Between a motor's rear housing and the plastic controller box on top of it, a 1 mm gap has to be kept free of dust. The housing is 42.3 mm wide with bevelled corners, which leave a flat top 24.5 mm long and about 36 mm wide; the box has a shallow recess over it, 24.9 x 32.4 mm. Taking the housing's front edge as datum, the box stands on four round feet of 6 mm, at 5 mm back and 11 mm either side of the middle, and at 20 mm back and 10 mm either side. Motor and encoder leads come up with their plugs on through an opening 17.3 mm long and 12.6 mm wide, centred 10.35 mm back. The feet bear the screws' force, so the seal must yield easily. 4,000 a year, 0 to 50 °C.

Soft foam suits a gap that is set by hard feet: it fills the space without lifting the box. A 1.5 mm sheet pressed into 1 mm is squeezed by a third.

The outline, 24.5 x 32 mm with 2 mm corners, fits the recess, which keeps it from shifting. The opening matches the leads' window at 17.3 x 12.6 mm, so the plugs pass without catching. Holes of 6.2 mm leave 0.1 mm round each foot.

Between these holes, the opening and the edge, the foam is only 1.3 to 1.9 mm wide in places. A steel-rule die would crush or tear such webs, so the gasket is cut by laser, which needs no tool either.

The part in CadQuery (millimetres):

```python
"""Motor gasket."""

import cadquery as cq

REAR_L = 24.5
FRAME_SCREWS = [(x, side * y) for x, y in ((-5, 11), (-20, 10)) for side in (-1, 1)]
FOAM_T = 1.5
MOTOR_GASKET_W = 32
FOOT_D = 6
FLOOR_WINDOW, FLOOR_WINDOW_AT = (17.3, 12.6), 10.35  # both leads pass it with their plugs on

window = (
    cq.Workplane("XY")
    .center(-FLOOR_WINDOW_AT, 0)
    .rect(*FLOOR_WINDOW)
    .extrude(FOAM_T)
    .edges("|Z")
    .fillet(2)
)
feet = cq.Workplane("XY").pushPoints(FRAME_SCREWS).circle((FOOT_D + 0.2) / 2).extrude(FOAM_T)

gasket = (
    cq.Workplane("XY")
    .center(-REAR_L / 2, 0)
    .rect(REAR_L, MOTOR_GASKET_W)
    .extrude(FOAM_T)
    .edges("|Z")
    .fillet(2)
    .cut(window)
    .cut(feet)
)

result = gasket
```
